- Closes an arm cuff over the wearer's upper arm, and hangs the cuff on the belt when it isn't in use.
- At one end, the cuff's shell has a rail 5 mm wide and 3.5 mm thick, behind a slot of 5 x 28 mm. The strap stays on it for good.
- At the other end is the plug half of a 25 mm side-release buckle, with a 3 mm bar. Closed on the padded cuff, the bar lies about 120 mm from the rail, measured along the strap.
- The wearer draws the strap in or lets it out at the bar.
- Let out, the buckle must reach 260 mm from the rail, to a socket on the belt.
- The loose end mustn't dangle near the work.
- Pull: up to 50 N; sweat and washing.
- 1,000 a year.

The buckle settles the width: 25 mm nylon webbing, 1.5 mm thick, laser-cut so that the ends don't fray.

At the shell the strap goes round the rail, through the slot and back onto itself, where a 10 mm lap is bar-tacked. The 50 N pull then loads the stitches in shear, and no loose fitting is needed.

Parking sets the length. The strap is about 354 mm long. The eye at the rail uses about 30 mm, the turn round the buckle's bar 7 mm, and 30 mm should remain to hold on to. That leaves nearly 290 mm of reach for the 260 needed.

With the cuff closed on an arm, about 200 mm of this is spare. It goes round the bar, lies back along the outside of the strap, and is folded once more on itself.

Left to itself, the fold springs open, and nearly 200 mm of webbing dangles near the work. So the strap has a keeper, a piece of its own: a closed loop of elastic, 20 mm wide and 50 mm round, threaded on between the rail and the buckle. The wearer slips it over the middle of the fold, where the three layers measure 2 x (25 + 4.5) = 59 mm round, so that it grips them. To let the strap out, the wearer pushes it back toward the rail; the single strap is 2 x (25 + 1.5) = 53 mm round, so the keeper stays put there too.

The part in CadQuery (millimetres):

```python
"""Cuff strap."""

from math import copysign, cos, radians, sin, tan
import cadquery as cq

CLOTH, WEB, TAPE = 1, 1.5, 0.5
STRAP_W = 25
BAR_D = 3
BAR_R = (BAR_D + WEB) / 2  # a strap's middle round a bar
BUCKLE_EXTRA = 25  # a buckle's length from bar to bar, less its strap's width
ARM_D = 103
CUFF_T = 3.5
CUFF_FOAM = 5
CUFF_PAD_T = CUFF_FOAM + 2 * CLOTH
CUFF_R = ARM_D / 2 + CUFF_PAD_T + TAPE + CUFF_T
CUFF_SIDE = 22.5
CUFF_DROP = 15
CUFF_WRAP = 175
CUFF_LIP = 9
CUFF_SLOT, CUFF_RAIL = 5, 5  # beyond the padding, each end of the shell has a slot and a rail for the strap
CUFF_BAR_Z, CUFF_BUCKLE_TILT, CUFF_STRAP_R = 49, 2, 30
CUFF_SPARE = 80  # the strap's folded end, in degrees; let out, it reaches the belt's parking buckle at every height


def polar(point, length, angle):
    return point[0] + length * cos(radians(angle)), point[1] + length * sin(radians(angle))


def strip(start, heading, way):
    """A strip whose middle follows way in the YZ plane: runs as (0, length), bends as (angle, radius)."""
    at = polar(start, WEB / 2, heading - 90)
    outline = cq.Workplane("YZ").moveTo(*at)
    back = [(-angle, size) for angle, size in way[::-1]]
    # out along the right side, across the end, and back along the other side
    for side in (way, back):
        for angle, size in side:
            if angle:
                diameter = 2 * (size + copysign(WEB / 2, angle))
                middle = polar(at, diameter * sin(radians(abs(angle) / 4)), heading + angle / 4)
                at = polar(at, diameter * sin(radians(abs(angle) / 2)), heading + angle / 2)
                outline = outline.threePointArc(middle, at)
            else:
                at = polar(at, size, heading)
                outline = outline.lineTo(*at)
            heading += angle
        at = polar(at, WEB, heading + 90)
        outline = outline.lineTo(*at)
        heading += 180
    return outline.close().extrude(STRAP_W / 2, both=True)


def cuff_strap(lap=10, closing=25):
    """Passes round the rail at the shell's lip and is bar-tacked to itself; its other end is folded outside the buckle."""
    buckle = (CUFF_SIDE - WEB / 2 + BAR_R, CUFF_BAR_Z)
    bar_y, bar_z = polar(buckle, STRAP_W + BUCKLE_EXTRA, CUFF_BUCKLE_TILT)
    bar_z -= BAR_R

    lip_angle = CUFF_WRAP - 90
    lip = polar((CUFF_SIDE + CUFF_R, -CUFF_DROP), CUFF_R + WEB / 2, CUFF_WRAP - 180)
    lip_y, lip_z = polar(lip, CUFF_LIP + CUFF_SLOT, lip_angle)
    rail_r = (CUFF_T + WEB) / 2
    drop = 2 * rail_r - WEB - 0.2 - 2 * BAR_R * (1 - cos(radians(closing)))

    # the runs on either side of the bend from the buckle down to the lip
    turn = 180 - lip_angle
    tangent = CUFF_STRAP_R * tan(radians(turn / 2))
    across = lip_y + (bar_z - lip_z) / tan(radians(lip_angle)) - bar_y - tangent
    down = (bar_z - lip_z) / sin(radians(lip_angle)) - tangent

    strap = strip((bar_y, bar_z), 0, [
        (0, across),
        (-turn, CUFF_STRAP_R),
        (0, down),
        (-180, rail_r),
        (0, CUFF_RAIL + 0.5),
        (-closing, BAR_R),
        (0, drop / sin(radians(closing))),
        (closing, BAR_R),
        (0, lap),
    ])
    # drawn loose; the elastic keeper, a piece of its own, presses the fold's three layers together
    fold = strip((bar_y, bar_z), 180, [
        (-180, BAR_R),
        (0, across),
        (-CUFF_SPARE, CUFF_STRAP_R + 2 * BAR_R),
        (0, 4),
        (180, BAR_R),
        (0, 4),
        (CUFF_SPARE, CUFF_STRAP_R + 4 * BAR_R),
        (0, 30),
    ])
    return strap.union(fold)


result = cuff_strap()
```
